This part joins a stepper motor to the top of an upright slide and carries the screw's bearings. Datum: the channel's top face, its centreline and its back. The screw's axis is at height 22. Two bearings, 14 mm outside and 5 wide each, take 500 N either way; their retainer has M3 screws 9.75 mm either side. The channel has M3 threads at ±16.5, height 12.5, and 3 mm dowels at ±16.5, height 4.5. The motor plate meets it 47 mm up, with a 26 mm spigot and M3 at ±16.4, height 26, and ±7, height 5. Between lie a lock nut and a 14 x 20 mm coupling that a key must reach. A 34 mm wide cover rests at height 32 on the lowest 9 mm, M3 at ±10, 4.5 up. Bumper pins of 6 mm face down at ±16, height 27. A chain shelf bolts to the back, M3 at 2 and 14 right as seen from the front, 8 up. 25 a year.

Motor and screw must share one axis, so the bearing seat and the 26 mm motor pilot are bored in one set-up in a single block of 6061, 40 mm wide and 37 high. The windows are milled afterwards.

The lower wall is 12 mm thick. The seat is 9.8 mm deep for 10 mm of bearings, so the retainer clamps them, and a ledge of 2.2 mm remains below. At 500 N it shears at 5 MPa. Windows on three sides reach the lock nut and the coupling's lower clamp. What stands beside them, a 40 x 7 mm back and two posts of 8.5 x 8, carries only the motor; the thrust goes from the lower wall straight into the channel. The screws into the channel go in through the side windows, and 4.5 mm holes in the motor wall let the key through.

The model, in CadQuery:

```python
"""Z housing. The origin lies on the channel's top face, centreline and back.

x points down the slide, y to the right as seen from the front, and z from the back to the front: the brief's height.
"""

import cadquery as cq

PITCH = {3: 0.5}
CLEARANCE = {3: 3.4}
DOWEL_D, DOWEL_L = 3, 10
LEAD_IN = 0.3
COVER_LAP = 9
PRELOAD_GAP = 0.2
BUMPER_SUNK = 4

length, width, top, seat_z, axis = 47, 40, 37, 32, 22
bearing_wall, motor_wall = 12, 11
window_w, side_window, corner = 23, (7, 29), 2.7
pilot = 26
bearing_outside, bearing_width = 14, 5
retainer_bore, retainer_circle = 11, 19.5
housing_holes, housing_screw, key_hole = [(-16.5, 12.5), (16.5, 12.5)], 3, 4.5
dowels = [(-16.5, 4.5), (16.5, 4.5)]
bumper, bumpers = 6, [(-16, 27), (16, 27)]
plate_holes, plate_t, plate_screw = [(-16.4, 26), (16.4, 26), (-7, 5), (7, 5)], 7, 10
cover_holes, cover_t, cover_screw = 10, 2.5, 6
COLUMN_X, Z_START = 432, 277
shelf_screws, shelf_screw_z = (434, 446), 285

# Each workplane faces out of the material.
front = cq.Workplane("YZ")
back = cq.Workplane(cq.Plane((-length, 0, 0), (0, -1, 0), (-1, 0, 0)))
bearing_face = cq.Workplane(cq.Plane((-bearing_wall, 0, 0), (0, -1, 0), (-1, 0, 0)))
cover_seat = cq.Workplane("XY", origin=(0, 0, seat_z))
bottom = cq.Workplane(cq.Plane((0, 0, 0), (0, 1, 0), (0, 0, -1)))


def drill(body, face, spots, d, depth):
    return body.copyWorkplane(face).pushPoints(spots).hole(d, depth)


def tap(body, face, spots, m, depth):
    """A blind thread; its tap drill runs two pitches further."""
    body = drill(body, face, spots, m, depth)
    return drill(body, face, spots, round(m - PITCH[m], 2), depth + 2 * PITCH[m])


def ream(body, face, spots):
    """A blind H7 hole for half of a dowel."""
    body = drill(body, face, spots, DOWEL_D, DOWEL_L / 2 + 0.5)
    return drill(body, face, spots, DOWEL_D - 0.2, DOWEL_L / 2 + 1.2)


def locate(body, face, spots):
    """Takes two dowels: the first in a hole, the second in a slot that points at it."""
    first, second = spots
    return (
        ream(body, face, [first])
        .copyWorkplane(face)
        .center(*second)
        .slot2D(DOWEL_D + 1.2, DOWEL_D + 0.02)
        .cutBlind(-(DOWEL_L / 2 + 0.5))
    )


def seat(body, face, spot, d, depth):
    """A bored seat with its lead-in."""
    return body.copyWorkplane(face).pushPoints([spot]).cskHole(d, d + 2 * LEAD_IN, 90, depth)


window = (motor_wall - length, -bearing_wall)
window_l = window[1] - window[0]
window_x = sum(window) / 2

side_pocket = (
    cq.Workplane("XY")
    .box(window_l, width, side_window[1] - side_window[0])
    .edges("|Y")
    .fillet(corner)
    .translate((window_x, 0, sum(side_window) / 2))
)
top_pocket = (
    cq.Workplane("XY")
    .box(window_l, window_w, top - axis)
    .edges("|Z")
    .fillet(2.7)
    .translate((window_x, 0, (top + axis) / 2))
)
cover_step = cq.Workplane("XY").box(COVER_LAP, width, top + 1 - seat_z, centered=(False, True, False))

housing = (
    cq.Workplane("XY")
    .box(length, width, top, centered=(False, True, False))
    .translate((-length, 0, 0))
    .cut(cover_step.translate((-COVER_LAP, 0, seat_z)))
    .cut(side_pocket)
    .cut(top_pocket)
)

housing = seat(housing, back, (0, axis), pilot, length - bearing_wall)
housing = seat(housing, bearing_face, (0, axis), bearing_outside, 2 * bearing_width - PRELOAD_GAP)
housing = drill(housing, front, [(0, axis)], retainer_bore, bearing_wall)
housing = drill(housing, front, [(retainer_circle / 2, axis), (-retainer_circle / 2, axis)], 3, bearing_wall)
housing = drill(housing, front, housing_holes, CLEARANCE[housing_screw], bearing_wall)
housing = drill(housing, back, housing_holes, key_hole, motor_wall + 1)
housing = tap(housing, back, plate_holes, 3, plate_screw - plate_t + 4.3)
housing = locate(housing, front, dowels)
housing = drill(housing, front, bumpers, bumper, BUMPER_SUNK)
housing = tap(
    housing,
    cover_seat,
    [(-COVER_LAP / 2, -cover_holes), (-COVER_LAP / 2, cover_holes)],
    3,
    cover_screw - cover_t + 0.8,
)
housing = tap(housing, bottom, [(x - COLUMN_X, Z_START - shelf_screw_z) for x in shelf_screws], 3, 7)

result = housing
```
